This hook locks a plug-in switch to its busway duct whenever the switch is ON. 2,000 a year, indoors.

From its 8 mm pivot, y back and z up: the rear wall's outside is at y 60, with a window from z 5.5 to 33.6. The duct lies against the wall, its top edge at z 6.5; its upper lip is 24 deep and 10 high. The crank's shaft is at (10, 45). A 12 mm stud on it, at radius 26, turns from 31 degrees above level at OFF to 59 below at ON, and must have the hook down within 30 degrees. A spring anchored at (11, 72), 32 mm between its ends, lifts the hook with 15 N.

If the unit is not home, the hook must block the crank against 29 Nm. Offered up at ON, it must strike the duct before the contacts touch, at most 17 mm from home.

The hook is a flat lever of 3 mm S355, laser cut and zinc plated, that swings 7 degrees. Raised, it rests against the window's upper edge and its barb clears the duct by about 2 mm. Lowered, the barb stands 1 mm behind the lip and overlaps it by 8.5.

The stud first runs onto a ramp and drives the hook down. It then follows an arc of radius 32 about the shaft, equal to the stud's outer edge, so the hook stays down all the way to ON.

The barb reaches 35 mm behind the wall. Offered up at ON, it meets the duct 18 mm before the contacts touch.

If the unit is not home, the barb lands on the lip. The crank's 29 Nm puts 29,000 / 22.3 = 1,300 N on the ramp and about 1,300 x 67 / 89 = 1,000 N on the barb. The arm is 18 high just inside the wall: 1,000 x 31.5 / (3 x 18² / 6) = 194 MPa, against a yield of 355.

The model, in build123d:

```python
"""Duct hook. Drawn down, about its pivot: own x points back and own y up, the brief's y and z. As the crank leaves OFF the rear stud runs onto the ramp and drives the barb behind the duct's lip; the arc holds it there."""

from math import cos, radians, sin
from build123d import *

SHEET, PLATE = 1.5, 3  # enclosure; mechanism and straps
PLAY = 0.3
DEPTH = 150
SLOPE = 31
PIVOT = (100, 211)
STUD_R = 26
STUD_D = 12
RIVET_SHOULDER = (8, 3.3)
PIVOT_HOLE = RIVET_SHOULDER[0] + PLAY
POST_D = 4
HOOK_PIVOT, HOOK_SWING, HOOK_POST, HOOK_TOP = (90, 166), 7, (51.5, 66.5), 26
MIDDLE = 99
FLOOR_Y = DEPTH - SHEET
DUCT_H = 147
LIP = 24


def polar(r, angle, about=(0, 0)):
    return about[0] + r * cos(radians(angle)), about[1] + r * sin(radians(angle))


STUDS = [polar(STUD_R, SLOPE + k, PIVOT) for k in (180, 0)]

shaft, stud = Vector(PIVOT) - Vector(HOOK_PIVOT), (Vector(STUDS[1]) - Vector(HOOK_PIVOT)).rotate(Axis.Z, -HOOK_SWING)
ramp = polar(STUD_D / 2 + PLAY, -35, (stud.X, stud.Y))
barb, under = DEPTH + LIP + 1 - HOOK_PIVOT[0], MIDDLE + DUCT_H / 2 + 1.5 - HOOK_PIVOT[1]
(y, z), back = HOOK_POST, FLOOR_Y - HOOK_PIVOT[0] - 1
with BuildPart() as hook:
    with BuildSketch():
        Polygon((0, -8), (22, -6), (56, under), (barb, under), (barb, under - 10), (barb + 10, under - 10), (barb + 10, under + 9), (back + 6, HOOK_TOP), (back, HOOK_TOP),
                (back, z + 5), (y - 5, z + 5), polar(4, 55, ramp), polar(-12, 55, ramp), (20, 20), (12, 10), (0, 8), align=None)
        fillet(vertices().filter_by(lambda p: p.X > 0), 1.5)
        with Locations(shaft):
            Circle(STUD_R + STUD_D / 2, mode=Mode.SUBTRACT)
        fillet(vertices().sort_by_distance(polar(-4, 55, ramp))[0], 5)
        Circle(9)
        Circle(PIVOT_HOLE / 2, mode=Mode.SUBTRACT)
        with Locations(HOOK_POST):
            Circle(POST_D / 2, mode=Mode.SUBTRACT)
    extrude(amount=PLATE)

result = hook.part
```
